A turning fixture of 14 kg, with up to 2 kg of work in it, rides on a linear carriage. Your part joins the two and lets the fixture be lifted off as a unit.

Origin on the axis centreline, x across the travel:
- Below are the carriage's two raised legs, from x = ±74 to ±90 and 124 mm long. Each has M5 threads at x = ±82, y = ±45 and takes a 5 mm dowel at x = ±82, y = 0, in a hole that is reamed together with your part.
- Between the legs runs a fixed cover, 3 mm lower than their tops.
- Above lies the fixture's flat base plate, 10 mm thick and much larger than the legs. It is screwed down from above through eight M6 holes at x = ±45 and ±65, y = ±45, with the heads sunk 6.5 mm into it, and brings two 5 mm dowels at x = ±60, y = 0.

The carriage brakes at 3 m/s². The fixture must return square to the axis after it has been off. Yearly need: 60.

Square after refitting means dowels at both joints. Two are pressed into this plate at x = ±82 (holes 4.97 mm) and drop into the carriage legs. The fixture's own pair slips into 5.02 mm holes at x = ±60. The play is only about 0.01 mm, so the dowel holes of each joint are reamed to 4.97 mm with both pieces set square and screwed together. Then the pieces are parted, the slip holes in the legs and at x = ±60 are opened to 5.02 mm, and the dowels are pressed in.

The plate is 200 × 220 × 10 mm of 6061, milled from tooling plate, which is already flat. Even with all 16 kg in mid-span between the legs, bending is 157 N × 148 / 4 = 5,800 N mm on a section modulus of 220 × 10² / 6 = 3,670 mm³, or 1.6 MPa. Thickness is set by threads and counterbores, not by strength.

Four M5 screws go down into the legs, their heads sunk 5.5 mm so that the base lies flat over them. Eight M6 threads at x = ±45 and ±65, y = ±45, take the fixture. They run right through, and M6 × 12 screws from above never reach the cover. The underside stays plain to keep the 3 mm of air over the cover.

CAD program (build123d, mm):

```python
"""Saddle."""

import math
from types import SimpleNamespace as Sizes
from build123d import *

CLEAR = {3: 3.4, 4: 4.5, 5: 5.5, 6: 6.6, 8: 9}  # ISO 273, medium
COUNTERBORE = {3: 6.5, 4: 8.2, 5: 10, 6: 11, 8: 15}
DOWEL_TIGHT = 4.97
DOWEL_SLIP = 5.02
RIGHT = (1, 0, 0)
BACK = (0, 1, 0)
UP = (0, 0, 1)
DOWN = (0, 0, -1)
BOTH = (-1, 1)


def grid(a, b, at=(0, 0)):
    """Four points, a by b."""
    return [(at[0] + i * a / 2, at[1] + j * b / 2) for i in BOTH for j in BOTH]


def circle(d, angles):
    return [(d / 2 * math.cos(math.radians(a)), d / 2 * math.sin(math.radians(a))) for a in angles]


FLOOR = 8
SEAT_R = 6.5
MODULE_WALL = 6
BUFFER = 8
TAIL_WAY = 15
BEARING_LIP = 3
SHIM = 0.5
TAIL_T = 12
MOTOR_PLATE_T = 8
BLOCK_FEET = 24
MOTOR_GAP = 63
SWITCH_AHEAD = 18
RAIL_15 = Sizes(w=15, h=15, waist=11, pitch=60, m=4, sink=5.3, top=28, gap=4.3, block=(61.4, 34), steel=39.4, holes=(26, 26), deep=5)
RAIL_12 = Sizes(w=12, h=8, waist=10, pitch=25, m=3, sink=4.5, top=13, gap=3, block=(45.4, 27), steel=32.4, holes=(20, 20), deep=3.5)
SCREW_16 = Sizes(d=16, lead=20, z=38, nut=(28, 47), flange=(48, 10), flats=(34, 48), holes=circle(38, (60, 120, 240, 300)), m=5,
                 buffer="Wide buffer", buffers=[(0, s * 19.5) for s in BOTH],
                 fixed=(12, 28, 8), tail=(10, 26, 8), lock=(22, 10), end=(10, 40), cap=28, cap_m=4, block=(48, 64))
SCREW_12 = Sizes(d=12, lead=10, z=36, nut=(24, 32), flange=(40, 8), flats=(40, 28), holes=circle(32, (30, 150, 210, 330)), m=4,
                 buffer="Buffer", buffers=[(-16, 0)],
                 fixed=(8, 22, 7), tail=(8, 19, 6), lock=(16, 8), end=(6.35, 58), cap=22, cap_m=3, block=(44, 54))
X_AXIS = Sizes(name="X", travel=(-235, 165), ends=(-360, 360), w=94, h=50, rail=RAIL_15, rails=(-22,), screw=SCREW_16, screw_y=12,
               length=124, deck=61, wings=(39, 52, 82), wing_holes=grid(54, 91), wing_m=5, cover=(76, 76), motor=56)
Y_AXIS = Sizes(name="Y", travel=(-200, 100), ends=(-330, 326), w=115, h=50, rail=RAIL_15, rails=(-34, 34), screw=SCREW_16, screw_y=0,
               length=124, deck=61, wings=(74, 90, 79), wing_holes=grid(90, 164), wing_m=5, cover=(140, 76), motor=76)
Z_AXIS = Sizes(name="Z", travel=(-125, 25), ends=(-200, 117), w=84, h=60, rail=RAIL_12, rails=(-14,), screw=SCREW_12, screw_y=12,
               length=92, deck=52, wings=(28.5, 44, 74), wing_holes=grid(52, 74, (-14, 0)), wing_m=4, cover=(54, 70), motor=56)
for axis in (X_AXIS, Y_AXIS, Z_AXIS):
    axis.rail_ends = (axis.travel[0] - axis.length / 2 - 3, axis.travel[1] + axis.length / 2 + 3)
    axis.rail_l, axis.rail_x = axis.rail_ends[1] - axis.rail_ends[0], sum(axis.rail_ends) / 2
    axis.rail_gaps = int((axis.rail_l - 14) // axis.rail.pitch)
    axis.rail_holes = [(k - axis.rail_gaps / 2) * axis.rail.pitch for k in range(axis.rail_gaps + 1)]
    axis.blocks = [(s * axis.length / 4, y) for y in axis.rails for s in BOTH]
    axis.head = axis.travel[1] + axis.length / 2 + BUFFER  # face of the fixed bearing's block
    axis.tail = axis.travel[0] - axis.length / 2 - axis.screw.flange[1] - BUFFER  # face of the tail block
    axis.shoulder, axis.head_t = axis.head + BEARING_LIP, BEARING_LIP + 2 * axis.screw.fixed[2] + SHIM
    axis.thread_l = axis.shoulder - axis.tail + 2
    axis.switch = (axis.head - BUFFER + SWITCH_AHEAD, axis.screw_y - 33)
    axis.ports = [(s * y, z) for s in BOTH for y, z in ((axis.w / 2 - 9, FLOOR / 2), ((axis.w - MODULE_WALL) / 2, axis.h - 11))]
    axis.beads = [(s * (axis.cover[0] / 2 - 4), axis.cover[1] - 4) for s in ((-1, 0, 1) if axis is Y_AXIS else BOTH)]
    axis.stands = [axis.tail - TAIL_T / 2, axis.head + axis.head_t / 2] + [axis.shoulder + MOTOR_GAP - MOTOR_PLATE_T / 2] * (axis is not Z_AXIS)
    axis.feet = [(x, axis.screw_y + s * BLOCK_FEET / 2) for x in axis.stands for s in BOTH]
    reach = (axis.ends[0] - 10, axis.ends[1] + 10) if axis is Z_AXIS else (axis.tail - TAIL_T - TAIL_WAY, axis.shoulder + MOTOR_GAP + SEAT_R)
    axis.seat = (reach, (axis.rails[0] - axis.rail.w / 2, min(42, axis.w / 2 - MODULE_WALL - 0.5)))  # the first rail lies against its shoulder
WING_DOWELS = [(0, s * 82) for s in BOTH]
PLATE_T = 10
SADDLE = (200, 220)
SADDLE_SCREWS = grid(90, 90) + grid(130, 90)
SADDLE_DOWELS = [(s * 60, 0) for s in BOTH]
ADD, CUT = Mode.ADD, Mode.SUBTRACT
STANDING = (Align.CENTER, Align.CENTER, Align.MIN)


def span(size):
    """A size about the middle, or its two ends."""
    return tuple(sorted(size)) if isinstance(size, tuple) else (-size / 2, size / 2)


def facing(point, way, x_way=None):
    """The place whose z points along way."""
    return Plane(point, x_dir=x_way or (BACK if way[0] else RIGHT), z_dir=way).location


def on_z(z, points):
    return [(x, y, z) for x, y in points]


def rect(a, b, r=0):
    (a0, a1), (b0, b1) = span(a), span(b)
    return [(a0, b0, r), (a1, b0, r), (a1, b1, r), (a0, b1, r)]


def outline(corners, plane):
    """A sketch through corners (u, v) or (u, v, radius)."""
    with BuildSketch(plane) as sketch:
        Polygon(*[c[:2] for c in corners], align=None)
        for u, v, *r in corners:
            if r and r[0]:
                fillet(sketch.vertices().sort_by_distance((u, v, 0))[0], r[0])
    return sketch.sketch


def prism(corners, along, ends, mode=ADD):
    """Extrudes an outline along x (corners y, z), y (corners x, z) or z (corners x, y)."""
    start, end = span(ends)
    plane, way = {"x": (Plane.YZ.offset(start), RIGHT), "y": (Plane.XZ.offset(-start), BACK), "z": (Plane.XY.offset(start), UP)}[along]
    extrude(outline(corners, plane), amount=end - start, dir=way, mode=mode)


def bosses(points, way, d, length, mode=ADD):
    with Locations(*[facing(p, way) for p in points]):
        Cylinder(d / 2, length, align=STANDING, mode=mode)


def holes(points, way, d, depth):
    bosses(points, way, d, depth, CUT)


def counterbored(points, way, m, depth, sink=None):
    holes(points, way, CLEAR[m], depth)
    holes(points, way, COUNTERBORE[m], sink or m + 0.5)


with BuildPart() as saddle:
    prism(rect(*SADDLE, 3), "z", (0, PLATE_T))
    counterbored([(y, x, PLATE_T) for x, y in Y_AXIS.wing_holes], DOWN, 5, PLATE_T)
    holes(on_z(0, SADDLE_SCREWS), UP, 6, PLATE_T)
    holes([(y, x, 0) for x, y in WING_DOWELS], UP, DOWEL_TIGHT, PLATE_T)
    holes(on_z(0, SADDLE_DOWELS), UP, DOWEL_SLIP, PLATE_T)

result = saddle.part
```
